- Job: joins the left arm of a pair of loppers to the anvil, and carries the pivots of blade and drive lever.
- Datum: the tool's centre line at the height of the blade's pivot; x right, y up, in mm.
- Pivots: blade (-20, 0), lever (26.5, 11), on 10.35 mm bolt shoulders.
- Anvil: its lip bears on an arc of 57 mm radius about (-46, 53), from -20° to 48°. Screws: M8 at (21.5, 46), M6 at (15.5, 73.5).
- Arm: its axis starts at (-37, -79.5) and runs down and outward at 9.4°. Tube bore 20.9 × 10.1 mm, half its depth free, mouth 7 mm down the axis. Rivets of 4 mm at 18 and 37.5; 6.2 mm filler pegs at 58 and 76.
- Loads: 4 kN on the lip, 60 mm from the blade's pivot; 250 N across the arm, 654 mm down.
- Outdoors, wet.
- 40,000 a year.

One flat plate can hold both pivots, back the anvil and enter the tube, so the part is a single 5 mm blank of C45. It is hardened and tempered to 32–38 HRC for strength and toughness, then painted against rain. Five millimetres fills the free half of the bore.

The tang is 21 mm wide, 0.1 mm over the bore, so its edges press in and carry the bending. The moment is 250 × 0.654 = 164 N·m, and the stress 164,000 / (5 × 21² / 6) = 446 MPa. Normalised C45 yields at about 340 MPa and would bend; tempered to the usual 490 MPa, it would leave only a tenth for the peaks. At 32 HRC it yields at 700 MPa or more, over 1.5 times the stress. A 10 mm radius at the tang's root and 12 mm at the root of the jaw keep the peaks down where the section changes.

The edge behind the anvil follows the lip's arc, so the cutting force goes into the plate and not into the screws. The pivot holes are reamed to 10.5 mm, 0.15 mm over the shoulders. The screw holes are 9 and 6.6 mm, because the screws only hold the anvil on.

The part in OpenSCAD (millimetres):

```openscad
// Carrier.

$fn = 96;

PLATE = 5;
A = [-20, 0];
C = [26.5, 11];
// where each arm leaves its plate, and its angle
ARM_X = 37;
ARM_Y = -79.5;
SPLAY = 9.4;
PLATE_WIDTH = 33;
TANG_WIDTH = 21;
TANG_LENGTH = 88;
// where the shoulder starts and ends, and its root's radius
TANG_SLOPE = [-2.5, 1.5];
TANG_R = 10;
PEGS_AT = [58, 76];
PEG_HOLE = 6.5;
PIVOT_HOLE = 10.5;
// the carrier's edge, which backs the anvil's lip up to its tip, and the radius at its root
SEAT_CENTRE = [-46, 53];
SEAT_R = 57;
THROAT_R = 12;
ANVIL_SCREWS = [[[15.5, 73.5], 6.6], [[21.5, 46], 9]];  // M6 and M8: place, hole
RIVETS_AT = [18, 37.5];
RIVET_HOLE = 4.2;
ARC_STEP = 1.5;  // degrees per facet of the outline's arcs
eps = 0.01;

function polar(centre, radius, angle) = centre + radius * [cos(angle), sin(angle)];

// Where two tangents to a circle meet.
function tangent_corner(centre, radius, angle, half_turn, fillet) =
    concat(polar(centre, radius / cos(half_turn), angle), fillet);

// A point of the left (-1) or right (1) arm, in the head's plane.
function on_arm(side, across, down) =
    polar(polar([side * ARM_X, ARM_Y], down, side * SPLAY - 90), across, side * SPLAY);

// An outline from one half, and its mirror image across x = 0.
function mirrored(half) =
    concat(half, [for (i = [len(half) - 1 : -1 : 0]) [-half[i].x, half[i].y, half[i].z]]);

function tang(side) =
    let (left = [
        [-PLATE_WIDTH / 2, TANG_SLOPE[0], PLATE / 2],
        [-TANG_WIDTH / 2, TANG_SLOPE[1], TANG_R],
        [-TANG_WIDTH / 2, TANG_LENGTH, PLATE / 2]
    ])
    [for (c = mirrored(left)) concat(on_arm(side, c.x, c.y), c.z)];

// Each corner: x, y, fillet radius.
CARRIER = concat(tang(-1), [
    concat(on_arm(-1, 13, -53), 10),
    [41.5, 1, 14],
    [37.5, 44, 60],
    [21.2, 92.8, 46],
    tangent_corner(SEAT_CENTRE, SEAT_R, 58.5, 11, 2.5),
    tangent_corner(SEAT_CENTRE, SEAT_R, 14, 34, SEAT_R),
    tangent_corner(SEAT_CENTRE, SEAT_R, -29, 9, THROAT_R),
    concat(on_arm(-1, -PLATE_WIDTH / 2, -99.5), 15)
]);

function xy(corner) = [corner.x, corner.y];

// The arc that rounds a corner between its two neighbours.
function corner_arc(before, corner, after) =
    let (
        u = (xy(corner) - xy(before)) / norm(xy(corner) - xy(before)),
        v = (xy(after) - xy(corner)) / norm(xy(after) - xy(corner)),
        r = corner.z,
        turn = atan2(cross(u, v), u * v),
        hand = sign(turn),
        centre = xy(corner) - r * tan(abs(turn) / 2) * u + hand * r * [-u.y, u.x],
        start = atan2(u.y, u.x) - hand * 90,
        steps = max(2, ceil(abs(turn) / ARC_STEP))
    )
    [for (i = [0 : steps]) polar(centre, r, start + turn * i / steps)];

module outline(corners) {
    n = len(corners);
    polygon([
        for (i = [0 : n - 1])
            each corner_arc(corners[(i + n - 1) % n], corners[i], corners[(i + 1) % n])
    ]);
}

function rivet_holes(side) = [for (down = RIVETS_AT) [on_arm(side, 0, down), RIVET_HOLE]];

function peg_holes(side) = [for (down = PEGS_AT) [on_arm(side, 0, down), PEG_HOLE]];

holes = concat(
    [[A, PIVOT_HOLE], [C, PIVOT_HOLE]],
    ANVIL_SCREWS,
    rivet_holes(-1),
    peg_holes(-1)
);

difference() {
    linear_extrude(height = PLATE)
        outline(CARRIER);
    for (hole = holes)
        translate([hole[0].x, hole[0].y, -eps])
            cylinder(d = hole[1], h = PLATE + 2 * eps);
}
```
